A toothed belt drives the second stage of the manipulator's telescope, and here one strand is held fast to the saddle above it. Design the lower half of that grip, 120 a year.

The belt is HTD 8M, 50 mm wide, with teeth 3.4 mm high and 5.2 wide pointing down, and 2.2 mm thick between them. It is an open length whose two ends may meet here. Take its underside between the teeth as the datum. A pad backs the belt from above; its two rims stand 52.4 mm apart and reach 3.6 mm below the datum. Four M5 screws come down through the rims, 64 mm apart along the belt and 62 across. A tube on the sliding arm passes 12.65 mm below the datum. If the axis hits its stop, the belt pulls with about 3 kN.

Either belt end may have to carry the full 3 kN, so each gets six teeth: 500 N a tooth, or about 3 MPa on a flank of 3.4 × 50 mm. Twelve full grooves at 8 mm pitch make the plate 104 mm long. A half groove at each end frees the next tooth.

The grooves are 5.4 mm wide and 3.8 deep, so the belt bears on its flanks and lands and not on its tooth tips.

Along both sides the plate is milled down to the grooves' floor. The pad's rims seat there, which stops the screws after the belt has been squeezed 0.2 mm. The screws can then be fully tightened without crushing it.

With 12.65 mm of room I make the plate 10 mm thick. Under the sunk margins only 6.2 mm is left for the M5 threads, so I choose S235 rather than aluminium. It is milled from bar and zinc plated.

The model, in FreeCAD:

```python
"""Saddle clamp. Its upper face is on z = 0, which is 0.2 mm above the datum once the belt is squeezed."""

import FreeCAD as App
import Part
from FreeCAD import Vector
import math

SIDES = (-1, 1)


def row(count, pitch, middle=0):
    return [middle + (k - (count - 1) / 2) * pitch for k in range(count)]


def pairs(apart):
    return row(2, apart)


BELT_PITCH = 8
ARM_BELT_W = 50
CLAMP_L, CLAMP_T, CLAMP_EDGE, CLAMP_GROOVES, CLAMP_GROOVE_W, CLAMP_GROOVE_DEEP = 104, 10, 12, 14, 5.4, 3.8  # six teeth of each belt end
CLAMP_GROOVE_R, CLAMP_GROOVE_MOUTH = 2.5, 6.6


def clamp_holes(belt_w, z=0):
    return [Vector(x, y, z) for x in pairs(64) for y in pairs(belt_w + CLAMP_EDGE)]


def slab(xs, ys, zs):
    return Part.makeBox(
        abs(xs[1] - xs[0]), abs(ys[1] - ys[0]), abs(zs[1] - zs[0]),
        Vector(min(xs), min(ys), min(zs)),
    )


def tap(points, size, depth):
    return [Part.makeCylinder(size / 2, depth, p, Vector(0, 0, -1)) for p in points]


def clamp_plate(belt_w, thickness):
    plate = slab(pairs(CLAMP_L), pairs(belt_w + 2 * CLAMP_EDGE + 1), (-thickness, 0))
    corners = [e for e in plate.Edges if e.BoundBox.ZLength > thickness / 2]
    plate = plate.makeFillet(2, corners)
    for hole in tap(clamp_holes(belt_w), 5, thickness):
        plate = plate.cut(hole)
    return plate


def clamp_groove(belt_w):
    w = CLAMP_GROOVE_W / 2
    mouth = CLAMP_GROOVE_MOUTH / 2
    r = CLAMP_GROOVE_R
    floor = -CLAMP_GROOVE_DEEP
    bend = r * math.sqrt(0.5)

    def point(x, z):
        return Vector(x, -belt_w, z)

    edges = [
        Part.Arc(point(-w, floor + r), point(-w + r - bend, floor + r - bend), point(-w + r, floor)).toShape(),
        Part.LineSegment(point(-w + r, floor), point(w - r, floor)).toShape(),
        Part.Arc(point(w - r, floor), point(w - r + bend, floor + r - bend), point(w, floor + r)).toShape(),
    ]
    edges += Part.makePolygon([
        point(w, floor + r),
        point(w, w - mouth),
        point(mouth, 0),
        point(mouth, 1),
        point(-mouth, 1),
        point(-mouth, 0),
        point(-w, w - mouth),
        point(-w, floor + r),
    ]).Edges
    return Part.Face(Part.Wire(edges)).extrude(Vector(0, 2 * belt_w, 0))


belt_w = ARM_BELT_W

clamp = clamp_plate(belt_w, CLAMP_T)

# round grooves for HTD 8M teeth, flared for their roots
groove = clamp_groove(belt_w)
for x in row(CLAMP_GROOVES, BELT_PITCH):
    clamp = clamp.cut(groove.translated(Vector(x, 0, 0)))

for s in SIDES:  # the margins are sunk to the grooves' floor, so that the holes enter a flat
    clamp = clamp.cut(slab(pairs(CLAMP_L), (s * (belt_w / 2 + 1), s * belt_w), (-CLAMP_GROOVE_DEEP, 0)))

result = clamp.removeSplitter()
Part.show(result)
```
